Design the main housing of a half-inch ball valve for fuel gas and water; 200,000 a year. Datum: ball centre, x along the pipe, z up the stem.

- Ball: 25 mm.
- Seat: 21.45 mm outside, 15 mm inside, standing on a floor at x -11.5.
- Pipe: Rp 1/2 from -x, male ends up to 15 mm long. A spanner holds this end.
- Cap: M27 × 1 from x 6.8 to 13.2, stopping on a 32.5 mm face at 13.2.
- Stem: 9.95 mm, with O-rings 10.6 mm across at z 18.5 and 22.5 that seal in a 10 mm bore. Its 12.8 mm collar pushes up at z 14.5.
- Lever: underside at z 26.5. Its tabs sweep 10.3 to 15.7 mm from the stem's axis, down to z 18.5, and need stops 2.2 mm either side of it at z 21.9, on both flanks, for 7 N m.

Pressure 40 bar, proof 60; -20 to +60 °C.

The neck stands far off the pipe's axis, so bar would mostly become chips. The body is hot forged in CW617N brass, nickel plated, then turned from both ends. The dies part in the plane of pipe and stem. The 25 mm octagon for the spanner has a corner on that plane, so every flat releases, and the stop lugs have 3 degrees of draft.

The chamber is 25.8 mm inside and 29 mm outside: 6 × 25.8 / (2 × 1.6) = 48 MPa at proof pressure. The outside steps up through 30.6 to 32.5 mm for the cap, which keeps at least 1.8 mm of wall over its thread.

The socket is 16.3 mm deep, so a 15 mm pipe end does not bottom. The neck has a 13.4 mm recess for the collar. Above its step a 14 degree lead-in narrows from 11 to 10 mm, wide enough at its mouth to take the O-rings uncut. The neck ends at z 26.2, 0.3 mm under the lever.

CAD program (FreeCAD, mm):

```python
"""Body."""

import FreeCAD as App
import Part
from FreeCAD import Vector
from math import cos, radians, sin, tan

PIPE_D = 20.955
BORE = 15
FLATS, FLATS_CORNER, FLATS_FACE = 25, 1.5, 25.6
FLATS_CHAMFER, CORNER_RISE = 30, 2  # the cone that takes the corners off spanner flats
CHAMFER = 0.5
DRAFT, STOCK, BLEND = 3, 1, 1.2
SOCKET_X, SHOULDER_X, STEP_X, RIM_X, JOINT_X = -29.5, -8, 4.5, 9.3, 13.2
CHAMBER_OD, STEP_OD, RIM_OD = 29, 30.6, 32.5
SHOULDER_ANGLE, STEP_RUN, SOCKET_BLEND = 55, 1.6, 0.8
PAD_X, PAD_END, PAD_Y, PAD_Z, PAD_DEPTH, PAD_DRAFT = -6.8, 4, 14.6, 6, 4, 12
PEAK_X, PEAK_Z, PEAK_LEAN = -4.5, 8.4, 42
NECK_D, NECK_TOP = 17.2, 26.2
RIB_W, RIB_X, WEB_X, WEB_Z, WEB_R = 1, -8.8, -13.5, 16.3, 3
LUG_W, LUG_H, LUG_Y, LUG_Z, LUG_EDGE = 4.4, 4, 12.4, 20.5, 0.6
LUG_CORNER = 1.235  # at the root; the draft leaves just enough at the tip for LUG_EDGE
SOCKET_DEPTH = 16.3
CHAMBER_D, CHAMBER_X, POCKET_MOUTH = 25.8, -5, -8
CAP_THREAD = 27
RUN_OUT = 0.6
STEM_BORE, RECESS_D, RECESS_Z, EDGE = 10, 13.4, 14.5, 0.25
LEAD_D, LEAD_ANGLE = 11, 14  # the lead-in is 2 long, and opens wider than the fitted O-rings (10.6)
SPIGOT_X = 6.8
POCKET_D, POCKET_X = 21.5, 11.5
STEM_TOP = 36.5
HUB = 8.3
TAB_R = 2
TAB_INSIDE = HUB + TAB_R
CORNER_CUT = CORNER_RISE * tan(radians(FLATS_CHAMFER))


def rounded(points, radius, sharp=0):
    """A closed wire with rounded corners; the first few can stay sharp."""
    path = []
    for i, corner in enumerate(points):
        if i < sharp:
            path.append([corner])
            continue
        back = (points[i - 1] - corner).normalize()
        ahead = (points[(i + 1) % len(points)] - corner).normalize()
        inward = (back + ahead).normalize()
        half = back.getAngle(ahead) / 2
        path.append([
            corner + back * (radius / tan(half)),
            corner + inward * (radius / sin(half) - radius),
            corner + ahead * (radius / tan(half)),
        ])
    edges = []
    for before, here in zip(path[-1:] + path, path):
        edges.append(Part.LineSegment(before[-1], here[0]).toShape())
        if len(here) == 3:
            edges.append(Part.Arc(*here).toShape())
    return Part.Wire(edges)


def octagon():
    """Spanner flats, with a corner on top."""
    radius = FLATS / 2 / cos(radians(22.5))
    points = [Vector(0, radius * sin(radians(45 * i)), radius * cos(radians(45 * i))) for i in range(8)]
    return Part.Face(rounded(points, FLATS_CORNER))


def join(body, tool, blend):
    """Fuse the tool to the body and blend the seam where their surfaces meet."""
    shells = body.Shells + tool.Shells
    fused = body.fuse(tool)
    seam = []
    for edge in fused.Edges:
        middle = Part.Vertex(edge.valueAt((edge.FirstParameter + edge.LastParameter) / 2))
        if all(shell.distToShape(middle)[0] < 1e-3 for shell in shells):
            seam.append(edge)
    return fused.makeFillet(blend, seam)


def body_pad():
    """The raised flat on the side of the chamber, with its sloping peak."""
    points = [
        (PAD_X, -PAD_Z), (PAD_END, -PAD_Z), (PAD_END, PAD_Z), (PEAK_X, PEAK_Z), (PAD_X, PAD_Z), (PAD_X, -PAD_Z),
    ]
    face = Part.makePolygon([Vector(x, -PAD_Y, z) for x, z in points])
    foot = Part.makePolygon([Vector(x, PAD_DEPTH - PAD_Y, z) for x, z in points])
    foot = foot.makeOffset2D(PAD_DEPTH * tan(radians(PAD_DRAFT)), 2).Wires[0]
    pad = Part.makeLoft([face, foot], True, True)
    lean = Part.makeBox(4 * PAD_Y, 4 * PAD_Y, PAD_Y, Vector(-2 * PAD_Y, -2 * PAD_Y, 0))
    lean.Placement = App.Placement(Vector(0, -PAD_Y, PAD_Z), App.Rotation(Vector(1, 0, 0), 90 - PEAK_LEAN))
    return pad.cut(lean)


def lug_half(side):
    """The stop lug on one side, LUG_W wide where the lever's tabs meet it."""
    spread = TAB_INSIDE * tan(radians(DRAFT))
    draw = LUG_Y * tan(radians(DRAFT))
    width, height = LUG_W + 2 * spread, LUG_H + 2 * spread
    sections = []
    for y, inset in [(0, 0), (side * LUG_Y, draw)]:
        x, z = width / 2 - inset, height / 2 - inset
        corners = [(-x, -z), (x, -z), (x, z), (-x, z)]
        sections.append(rounded([Vector(a, y, LUG_Z + b) for a, b in corners], LUG_CORNER - inset))
    lug = Part.makeLoft(sections, True, True)
    tip = [edge for edge in lug.Edges if abs(edge.CenterOfMass.y) > LUG_Y - 0.01]
    return lug.makeFillet(LUG_EDGE, tip)


def body_blank():
    """The body as forged, parted in the plane of pipe and stem, with stock on its three ends."""
    end, foot = JOINT_X + 2 * STOCK, FLATS / 2 - 2
    foot_x = SHOULDER_X - (CHAMBER_OD / 2 - foot) / tan(radians(SHOULDER_ANGLE))
    # Chamber, stepping up to the rim
    points = [
        (foot_x, foot), (foot_x, 0), (end, 0), (end, RIM_OD / 2),
        (RIM_X + STEP_RUN, RIM_OD / 2), (RIM_X, STEP_OD / 2),
        (STEP_X + STEP_RUN, STEP_OD / 2), (STEP_X, CHAMBER_OD / 2), (SHOULDER_X, CHAMBER_OD / 2),
    ]
    chamber = Part.Face(rounded([Vector(x, r, 0) for x, r in points], BLEND, sharp=4))
    blank = chamber.revolve(Vector(0, 0, 0), Vector(1, 0, 0), 360)
    # Neck
    neck = Part.makeCylinder(NECK_D / 2, NECK_TOP + 2 * STOCK)
    blank = join(blank, neck, BLEND)
    # Socket
    socket = octagon().extrude(Vector(SHOULDER_X - SOCKET_X + 2 * STOCK, 0, 0))
    socket.translate(Vector(SOCKET_X - 2 * STOCK, 0, 0))
    blank = join(blank, socket, SOCKET_BLEND)
    # Rounded web from socket to neck, and the trimmed rib up the parting line
    slope = Vector(RIB_X - WEB_X, 0, WEB_Z - FLATS / 2)
    web = Part.makeCylinder(WEB_R, slope.Length + WEB_R, Vector(WEB_R, 0, 0))
    web.Placement = App.Placement(Vector(WEB_X, 0, FLATS / 2), App.Rotation(Vector(0, 0, 1), slope))
    side_x = RIB_X + RIB_W / 2 * tan(radians(DRAFT))
    points = [
        (RIB_X, 0), (side_x, -RIB_W / 2), (0, -RIB_W / 2), (0, RIB_W / 2), (side_x, RIB_W / 2), (RIB_X, 0),
    ]
    rib = Part.Face(Part.makePolygon([Vector(x, y, FLATS / 2) for x, y in points]))
    rib = rib.extrude(Vector(0, 0, NECK_TOP + STOCK - FLATS / 2))
    blank = blank.fuse(web).fuse(rib)
    # Stop lugs
    blank = blank.fuse(lug_half(1)).fuse(lug_half(-1))
    roots = []
    for edge in blank.Edges:
        center = edge.CenterOfMass
        if abs(center.z - LUG_Z) < LUG_H and abs(abs(center.y) - NECK_D / 2) < LUG_EDGE:
            roots.append(edge)
    blank = blank.makeFillet(LUG_EDGE, roots)
    pad = body_pad()
    return blank.fuse(pad).fuse(pad.mirror(Vector(0, 0, 0), Vector(0, 1, 0)))


out, floor = STOCK * 3 - SOCKET_X, SOCKET_X + SOCKET_DEPTH
# Turned from both ends: Rp 1/2 socket, bore, seat pocket, chamber, M27 x 1 thread
points = [
    (-out, 0), (out, 0), (out, out), (JOINT_X, out),
    (JOINT_X, CAP_THREAD / 2 + EDGE), (JOINT_X - EDGE, CAP_THREAD / 2), (SPIGOT_X, CAP_THREAD / 2),
    (SPIGOT_X - RUN_OUT, CHAMBER_D / 2), (CHAMBER_X, CHAMBER_D / 2), (POCKET_MOUTH, POCKET_D / 2),
    (-POCKET_X, POCKET_D / 2), (-POCKET_X, BORE / 2), (floor, BORE / 2), (floor, PIPE_D / 2),
    (SOCKET_X + CHAMFER, PIPE_D / 2), (SOCKET_X, PIPE_D / 2 + CHAMFER),
    (SOCKET_X, FLATS_FACE / 2), (SOCKET_X + CORNER_CUT, FLATS_FACE / 2 + CORNER_RISE), (-out, out),
    (-out, 0),
]
turning = Part.Face(Part.makePolygon([Vector(x, r, 0) for x, r in points]))
turning = turning.revolve(Vector(0, 0, 0), Vector(1, 0, 0), 360)
# Stem bore, with the recess for the collar and a lead-in for the O-rings
points = [
    (0, 0), (RECESS_D / 2, 0), (RECESS_D / 2, RECESS_Z), (LEAD_D / 2, RECESS_Z),
    (STEM_BORE / 2, RECESS_Z + (LEAD_D - STEM_BORE) / 2 / tan(radians(LEAD_ANGLE))),
    (STEM_BORE / 2, NECK_TOP - EDGE), (STEM_BORE / 2 + EDGE, NECK_TOP), (NECK_D, NECK_TOP),
    (NECK_D, STEM_TOP), (0, STEM_TOP), (0, 0),
]
stem = Part.Face(Part.makePolygon([Vector(r, 0, z) for r, z in points]))
stem = stem.revolve(Vector(0, 0, 0), Vector(0, 0, 1), 360)

result = body_blank().cut(turning).cut(stem)
Part.show(result)
```
